A robot's controller board hangs face down beneath a metal deck, and this part carries it. Taking the board's centre as datum, the 88 x 64 mm board has M3 holes at x = -33, 9.5 and 40 mm, each at y = ±28 mm. Three M4 posts, 7 mm across flats, come down from the deck at (-42, -24), (-42, 24) and (17.5, 24). The board's live solder side faces the part, held 6 mm off it by six M3 standoffs, and a second board is stacked below. Together they weigh about 0.1 kg, and leads are plugged in by hand. Indoor use, 1,000 a year.

Live solder joints face a metal deck, so the carrier should insulate. A flat sheet with nine holes does the whole job, and at 1,000 a year laser-cut acrylic needs no tool.

The sheet is 2.5 mm thick and measures 102 x 72 mm, so it covers the board with 7 mm to spare at each end and 4 mm at each side. Three 4.3 mm holes meet the posts and six 3.4 mm holes match the board. Three supports always sit flat, so tightening them does not twist the sheet. The nearest M3 and M4 centres are 8.9 mm apart, which leaves room for a post beside an M3 screw head.

Hole edges stay at least 6 mm from the outline, and the corners have a 4 mm radius, because acrylic cracks from sharp or thin places. Liquid thread lock would craze it, so the screws need a dry locking patch.

The model, in build123d:

```python
"""Acrylic mount. The origin is over the board's centre, on the face that meets the posts; z points down, toward the board.
MOUNT_POSTS and CONTROLLER_AT are places on the robot, whose x runs the other way."""

from build123d import *

M4_HOLE = 4.3
M3_HOLE = 3.4
MOUNT_POSTS = ((56, -136), (56, -88), (-3.5, -88))
MOUNT_W, MOUNT_L, MOUNT_T, MOUNT_R = 102, 72, 2.5, 4
CONTROLLER_AT = (14, -112)
SHIELD_HOLES = [(x, y) for x in (-33, 9.5) for y in (-28, 28)]
CONTROLLER_HOLES = SHIELD_HOLES + [(40, -28), (40, 28)]
MOUNT_HOLES = [(CONTROLLER_AT[0] - x, y - CONTROLLER_AT[1]) for x, y in MOUNT_POSTS]


def flat_piece(outline, thickness, *hole_sets):
    with BuildPart() as piece:
        with BuildSketch():
            add(outline)
            for d, holes in hole_sets:
                with Locations(*holes):
                    Circle(d / 2, mode=Mode.SUBTRACT)
        extrude(amount=thickness)
    return piece.part


def rounded(width, length, radius, centre=(0, 0)):
    with BuildSketch() as outline:
        with Locations(centre):
            RectangleRounded(width, length, radius)
    return outline.sketch


result = flat_piece(rounded(MOUNT_W, MOUNT_L, MOUNT_R), MOUNT_T, (M4_HOLE, MOUNT_HOLES), (M3_HOLE, CONTROLLER_HOLES))
```
